- Three push buttons in one piece for an outdoor control box. It passes each press to a switch inside and keeps water out (IP67).
- Datum: the cover's front face; the buttons lie in a row, 18.5 mm apart.
- Bed in the cover: 55 × 19 mm, 0.8 deep, with corners of about 4 mm radius.
- Behind each button the cover has a 12.4 mm hole through the remaining 2.2 mm of wall. The press must arrive at the wall's inner side, in the middle of the hole.
- Neutral-curing silicone adhesive bonds the mat into the bed.
- An aluminium plate 0.91 mm thick is screwed over the bed, with four screws at 64 × 21 mm. It has a 10.1 mm hole for each button.
- Gloved fingers, sun, frost.
- 3000 a year.

The mat must bend at each key and seal everywhere else. Silicone stays soft in frost and stands sunlight, and a two-plate mould forms both sides at once.

The sheet is 54 × 18 mm and 1 mm thick. In a bed 0.8 mm deep it stands 0.2 mm proud, so the plate holds it down. The plate doesn't seal it: to squeeze some 600 mm² of sheet by 0.2 mm takes about 0.4 MPa, or 240 N, and between screws 64 mm apart the plate bows up that far under 7 N. The adhesive makes the seal, and must run unbroken round each hole. At least 2.2 mm of sheet lies on the bed beyond each hole, for the bond.

The buttons are 9.3 mm at the top and 3 mm high. They pass the plate's holes with room to move and stand 2.1 to 2.3 mm out of it, enough for a glove. Between a button's foot and the edge of the 12.4 mm hole a ring of sheet over 1 mm wide is free to flex.

Under each button a 4 mm pip, 2.2 mm long, reaches just to the wall's inner side. Buttons and pips are tapered, to leave the mould.

The model, in FreeCAD:

```python
"""Key mat. Height 0 is the sheet's underside, on the bed's floor, 0.8 mm behind the cover's front face; the buttons point up."""

import math
import FreeCAD as App
import Part
from FreeCAD import Vector

BUTTON_D = 9.5
BUTTONS = (-18.5, 0, 18.5)
MAT_W = 54
MAT_H = 18
UP = Vector(0, 0, 1)
DOWN = Vector(0, 0, -1)


def centred(w, h, thickness, radius):
    """A plate centred on the origin, with rounded corners."""
    plate = Part.makeBox(w, h, thickness, Vector(-w / 2, -h / 2, 0))
    corners = [e for e in plate.Edges if e.BoundBox.ZLength > thickness / 2]
    return plate.makeFillet(radius, corners)


def peg(at, way, d, length, taper, edge=0):
    """A round boss or core pin, d across at its tip and wider toward its root."""
    root = d / 2 + length * math.tan(math.radians(taper))
    boss = Part.makeCone(root, d / 2, length, at, way)
    if edge:
        tip = at + way * length
        rim = [e for e in boss.Edges
               if isinstance(e.Curve, Part.Circle) and e.Curve.Center.distanceToPoint(tip) < 1e-6]
        boss = boss.makeFillet(edge, rim)
    return boss


part = centred(MAT_W, MAT_H, 1, 3.5)
pegs = [peg(Vector(y, 0, 1), UP, BUTTON_D - 0.2, 3, 2, 0.7) for y in BUTTONS]
pegs += [peg(Vector(y, 0, 0), DOWN, 4, 2.2, 3) for y in BUTTONS]

result = part.multiFuse(pegs).removeSplitter()
Part.show(result)
```
